Between shoulder and elbow of a welding robot, this link joins two reducer outputs whose parallel axes lie 640 mm apart. Measured sideways from the robot's middle plane, the shoulder's output ends at 132 mm (160 across, six M12 in three pairs at radius 55) and the elbow's at 112 (105 across, six M8 at radius 40); the elbow's turning collar, 167 across, reaches out to 106. It passes peaks of 1,950 N m at the shoulder and 610 at the elbow, must shelter a 25 mm cable conduit from spatter between the joints, and is needed 200 times a year. Each output has a grease way at its centre, which an M10 plug in the link closes, and two M6 screws at the link's elbow end hold the bracket of the conduit's eye.

The conduit needs shelter and the joints need stiffness, and a closed box gives both. It is sand cast in ductile iron on one core. The inner wall is about 8 mm thick. A shallow scoop thins the outer wall to about 7.5.

With roughly 65 cm³ of section modulus at the narrowest, 1,950 N m gives about 30 MPa.

At each end a round recess opens outward, so the screws go in from the free side. Their floors are 20 and 18 mm thick at the outputs, with pilots 2.5 mm deep behind. Six M12 at 70 kN hold 6 × 70 × 55 × 0.15 = 3,465 N m by friction.

Two 32 mm tunnels lead the conduit from the recesses into the box. The core rests on two round prints in the inner wall, and their holes are bored to 45 mm for cup plugs. Near the elbow the wall stays about 5 mm clear of the collar.

CAD program (CadQuery, mm):

```python
"""Lower arm."""

import math
import cadquery as cq

LOWER_ARM_L = 640
STOCK = 3  # on the machined faces of castings
JIG_POINT = 118  # twist drills in jigs
ZERO_PIN = (4, 6)  # diameter and depth of the holes that an axis is zeroed by
CLEAR = {3: 3.4, 4: 4.5, 5: 5.5, 6: 6.6, 8: 9, 10: 11, 12: 13.5, 16: 18}
J2_SIDE, J3_SIDE = 90, 75  # the seats of the two reducers
ARM_PARTING, ARM_SCOOP_ENDS = 150, (122, 516)
ARM_FLOORS, ARM_RECESSES = (152, 130), (152, 104)  # at J2 and J3
ARM_ROWS = [(-99, -99, 99, 132, 182, 5), (60, -84, 99, 132, 182, 5), (150, -50, 98, 120, 182, 4), (260, -20, 99, 113, 182, 3.5), (380, -8, 97, 111, 181, 3.5),
            (500, -24, 84, 111, 179, 4), (590, -56, 74, 111, 171, 5), (709, -69, 69, 111, 169, 5)]
ARM_ROOM_ROWS = [(96, -52, 84, 139, 167, 4), (150, -38, 87, 128, 167, 4), (260, -9, 89, 121, 166, 3.5), (380, 2, 87, 119, 165, 3.5), (500, -13, 74, 119, 163, 4), (568, -34, 65, 119, 163, 4)]
ARM_SCOOP_ROWS = [(110, -26, 64, 175, 205, 3.2), (200, -2, 64, 174, 210, 2.4), (330, 18, 68, 173, 215, 2), (440, 10, 64, 172, 210, 2.2), (530, -16, 56, 171, 200, 3.2)]


def level(z, x=0, y=0, up=1):
    """A plane square to Z, facing up or down."""
    return cq.Plane((x, y, z), (1, 0, 0), (0, 0, up))


def polar(r, angle):
    return r * math.cos(math.radians(angle)), r * math.sin(math.radians(angle))


def spun(profile, plane):
    """The solid that a profile of (radius, height) points sweeps about the plane's normal."""
    solid = cq.Workplane("XZ").polyline(profile).close().revolve(360, (0, 0), (0, 1)).val()
    return cq.Workplane(obj=solid.moved(cq.Location(plane)))


def cone(r0, r1, z0, z1, x, y, edge):
    """An upright cone with its lower edge rounded."""
    solid = cq.Solid.makeCone(r0, r1, z1 - z0, cq.Vector(x, y, z0), cq.Vector(0, 0, 1))
    return cq.Workplane(obj=solid).faces("<Z").edges().fillet(edge)


def boss(d, height, z, x=0, y=0, draft=2.0, edge=2.0):
    """A drafted boss that faces down, of diameter d at its end, which lies at z."""
    return cone(d / 2, d / 2 + height * math.tan(math.radians(draft)), z, z + height, x, y, edge)


def seat(plane, d, height, lead=0):
    """A machined round face or bore: its floor, its diameter, how high it is cleared, and the length of the lead-in at its mouth."""
    r = d / 2
    mouth = [(r, height - lead), (r + lead + 0.5, height + 0.5), (0, height + 0.5)] if lead else [(r, height), (0, height)]
    return spun([(0, 0), (r, 0), *mouth], plane)


def through(plane, spots, d, depth):
    """Through holes that start on a plane and run against its normal."""
    return cq.Workplane(plane).workplane(offset=0.5).pushPoints(spots).circle(d / 2).extrude(-depth - 1)


def point(d):
    """The length of a twist drill's point."""
    return d / 2 / math.tan(math.radians(JIG_POINT / 2))


def port_sink(plane, d=18, depth=0.2):
    return spun([(0, 0.5), (d / 2, 0.5), (d / 2, -depth), (0, -depth - point(d))], plane)


def zero_hole(plane):
    """One of the two radial holes beside a joint: a gauge's two pins enter them when the axis stands at its zero."""
    d, depth = ZERO_PIN
    drill = d - 0.2
    return spun([(0, 0.5), (d / 2, 0.5), (d / 2, -depth), (drill / 2, -depth), (0, -depth - point(drill))], plane)


def section(x, y0, y1, z0, z1, n, mid, slope):
    """The outline across X at x: y0 to y1 wide at height mid, z0 to z1 high. n: 2 an ellipse, 3 full, 6 nearly square. Both halves lean in from mid by slope, the draft."""
    y, half, edges = (y0 + y1) / 2, (y1 - y0) / 2, []
    for high in (z1 - mid, z0 - mid):
        lean = min(slope * abs(high), 0.6 * half)
        turns = [k * math.pi / 400 for k in range(401)]
        rise = [abs(math.sin(t)) ** (2 / n) if 0 < k < 400 else 0 for k, t in enumerate(turns)]
        fine = [cq.Vector(x, y + (half - lean * r) * math.copysign(abs(math.cos(t)) ** (2 / n), math.cos(t)), mid + high * r) for t, r in zip(turns, rise)]
        run = [0]
        for a, b in zip(fine, fine[1:]):
            run.append(run[-1] + (b - a).Length)
        points, i = [fine[0]], 0
        for k in range(1, 12):
            s = run[-1] * k / 12
            while run[i + 1] <= s:
                i += 1
            points.append(fine[i] + (fine[i + 1] - fine[i]) * ((s - run[i]) / (run[i + 1] - run[i])))
        points.append(fine[-1])
        ways = [cq.Vector(0, -lean, way * high).normalized() * (run[-1] / 12) for way in (1, -1)]
        edges.append(cq.Edge.makeSpline(points, tangents=ways, parameters=list(range(13)), scale=False))
    return cq.Wire.assembleEdges(edges)


def rounded(s, depth, how):
    """Rows that close the end s over depth: a barrel about "z" (which narrows at its tip, for draft), or "flat" with an edge of that radius."""
    x, y0, y1, z0, z1, n, mid = s
    y, out = (y0 + y1) / 2, []
    for f in (0.12, 0.2, 0.3, 0.4, 0.5, 0.6, 0.7, 0.8, 0.87, 0.93, 0.97, 0.99, 1):
        fy, fz = (f, 1 - (1 - f) ** 4 * 1.3) if how == "z" else (1, 1)
        edge = abs(depth) * (1 - f) if how == "flat" else 0
        out.append((x + depth * (1 - math.sqrt(1 - f * f)), y + (y0 - y) * fy + edge, y + (y1 - y) * fy - edge, mid + (z0 - mid) * fz + edge, mid + (z1 - mid) * fz - edge, n, mid))
    return out


def even(rows):
    """Rows at even steps, on curves that pass through the given ones and never overshoot them: a loft through uneven sections bulges."""
    steps = [math.hypot(b[0] - a[0], max(abs(v - u) for u, v in zip(a[1:5], b[1:5]))) for a, b in zip(rows, rows[1:])]
    rates = [[(v - u) / h for u, v in zip(a, b)] for a, b, h in zip(rows, rows[1:], steps)]
    slopes = [rates[0], *([2 * p * q / (p + q) if p * q > 0 else 0 for p, q in zip(a, b)] for a, b in zip(rates, rates[1:])), rates[-1]]
    out, count = [], min(max(round(sum(steps) / 15), 20), 40)
    for i in range(count):
        s, k = i * sum(steps) / (count - 1), 0
        while k < len(steps) - 1 and s > steps[k]:
            s, k = s - steps[k], k + 1
        t, h = s / steps[k], steps[k]
        out.append([(1 + 2 * t) * (1 - t) ** 2 * a + t * (1 - t) ** 2 * h * p + t * t * (3 - 2 * t) * b + t * t * (t - 1) * h * q
                    for a, b, p, q in zip(rows[k], rows[k + 1], slopes[k], slopes[k + 1])])
    return out


def body(rows, start=None, end=None, draft=1.5):
    """A smooth solid along X through rows (x, y0, y1, z0, z1, n, mid); mid may be left off.
    start, end: (depth, "z" or "flat") closes that end inside the first or last x, round or with an edge radius, and the next row lies further in than depth; None cuts it square."""
    rows = [(*r[:6], r[6] if len(r) > 6 else (r[3] + r[4]) / 2) for r in rows]
    if start:
        rows = rounded(rows[0], *start) + rows[1:]
    if end:
        rows = rows[:-1] + rounded(rows[-1], -end[0], end[1])[::-1]
    rows = even(rows)
    near = [(rows[max(k - 1, 0)], rows[min(k + 1, len(rows) - 1)]) for k in range(len(rows))]
    steep = [min(math.hypot(1, max(abs(b[1] - a[1]), abs(b[2] - a[2])) / (b[0] - a[0])), 4) for a, b in near]
    return cq.Workplane(obj=cq.Solid.makeLoft([section(*r, math.tan(math.radians(draft)) * s) for r, s in zip(rows, steep)]))


BIG_OUTPUT, SMALL_OUTPUT = 160, 105  # diameters of the reducers' outputs
PILOT_DEPTH = 2.5  # of an output in its link
J2_OUT, J3_OUT = J2_SIDE + 42, J3_SIDE + 37
J2_OUT_SPOTS = [polar(55, a + b) for a in (0, 120, 240) for b in (-11, 11)]
J3_OUT_SPOTS = [(v, u) for u, v in (polar(40, a + b) for a in (0, 180) for b in (-35, 0, 35))]
CLIP_ANGLE = 20
CLIP_R = 66
CLIP_ENDS = (130, 282)
CLIP_X, CLIP_Y = polar(1, CLIP_ANGLE)
CLIP_FLAT = cq.Plane((LOWER_ARM_L + CLIP_R * CLIP_X, CLIP_R * CLIP_Y, 0), (-CLIP_Y, CLIP_X, 0), (CLIP_X, CLIP_Y, 0))
ARM_PRINTS = [(230, 36), (420, 41)]
PRINT_SIDE = 110
PLUG_D = 45
TUNNEL_D = 32
TUNNEL_L = 80


def lower_arm_casting():
    rear, front = ARM_SCOOP_ENDS
    scoop = body(ARM_SCOOP_ROWS).intersect(
        cq.Workplane("XZ", origin=(0, 100, 0))
        .polyline([(rear + 5, 165), (front - 5, 165), (front + 5, 190), (rear - 5, 190)])
        .close()
        .extrude(200)
    )
    raw = (
        body([(*r, ARM_PARTING) for r in ARM_ROWS], start=(ARM_ROWS[0][2], "z"), end=(ARM_ROWS[-1][2], "z"))
        .union(boss(176, 16, J2_OUT - PILOT_DEPTH - STOCK, draft=12))
        .union(boss(118, 24, J3_OUT - PILOT_DEPTH - STOCK, LOWER_ARM_L, draft=8))
    )
    for x, y in ARM_PRINTS:
        raw = raw.union(boss(56, 13, PRINT_SIDE - STOCK, x, y, draft=12))
    raw = raw.cut(scoop)

    core = body([(*r, ARM_PARTING) for r in ARM_ROOM_ROWS], start=(8, "flat"), end=(8, "flat"))
    for x, y in ARM_PRINTS:
        core = core.union(boss(PLUG_D - 2 * STOCK - 2, 40, PRINT_SIDE - 20, x, y))
    for z, x, d in zip(ARM_FLOORS, (0, LOWER_ARM_L), ARM_RECESSES):
        core = core.union(cone(d / 2 - 1, d / 2 + 1, z + 2, 200, x, 0, 3))
    core = core.union(cq.Workplane("YZ", origin=(36, 36, 156)).circle(TUNNEL_D / 2).extrude(TUNNEL_L))
    core = core.union(cq.Workplane("YZ", origin=(630, 18, 148)).circle(TUNNEL_D / 2).extrude(-TUNNEL_L))
    return raw.cut(core)


arm = lower_arm_casting()

# at J2 and J3: the pad, the output's pilot, the screws' seat, the screw holes and the port
for x, out, pad, pilot, floor, recess, spots, screw in (
    (0, J2_OUT, 192, BIG_OUTPUT, ARM_FLOORS[0], ARM_RECESSES[0], J2_OUT_SPOTS, 12),
    (LOWER_ARM_L, J3_OUT, 134, SMALL_OUTPUT, ARM_FLOORS[1], ARM_RECESSES[1], J3_OUT_SPOTS, 8),
):
    arm = (
        arm.cut(seat(level(out - PILOT_DEPTH, x, up=-1), pad, 6))
        .cut(seat(level(out, x, up=-1), pilot, PILOT_DEPTH, 0.5))
        .cut(seat(level(floor, x), recess - 8, 6))
        .cut(through(level(floor, x), spots, CLEAR[screw], floor - out))
        .cut(through(level(floor, x), [(0, 0)], 10, floor - out))
        .cut(port_sink(level(out, x, up=-1)))
        .cut(port_sink(level(floor, x)))
    )

# the plugs' faces and bores
for x, y in ARM_PRINTS:
    arm = arm.cut(seat(level(PRINT_SIDE, x, y, -1), 66, STOCK)).cut(seat(level(PRINT_SIDE + 16, x, y, -1), PLUG_D, 16, 0.5))

# the clip's flat and taps
arm = arm.cut(cq.Workplane(CLIP_FLAT).center(0, CLIP_ENDS[0] + 30).rect(60, 60).extrude(10))
arm = arm.cut(through(CLIP_FLAT, [(0, 141), (0, 156)], 6, CLIP_R - ARM_RECESSES[1] / 2 + 2))

# the zero holes of J2 and J3
arm = arm.cut(zero_hole(cq.Plane((0, -ARM_ROWS[0][2], ARM_PARTING), (1, 0, 0), (0, -1, 0))))
arm = arm.cut(zero_hole(cq.Plane((LOWER_ARM_L + ARM_ROWS[-1][2], 0, ARM_PARTING), (0, 1, 0), (1, 0, 0))))

result = arm
```
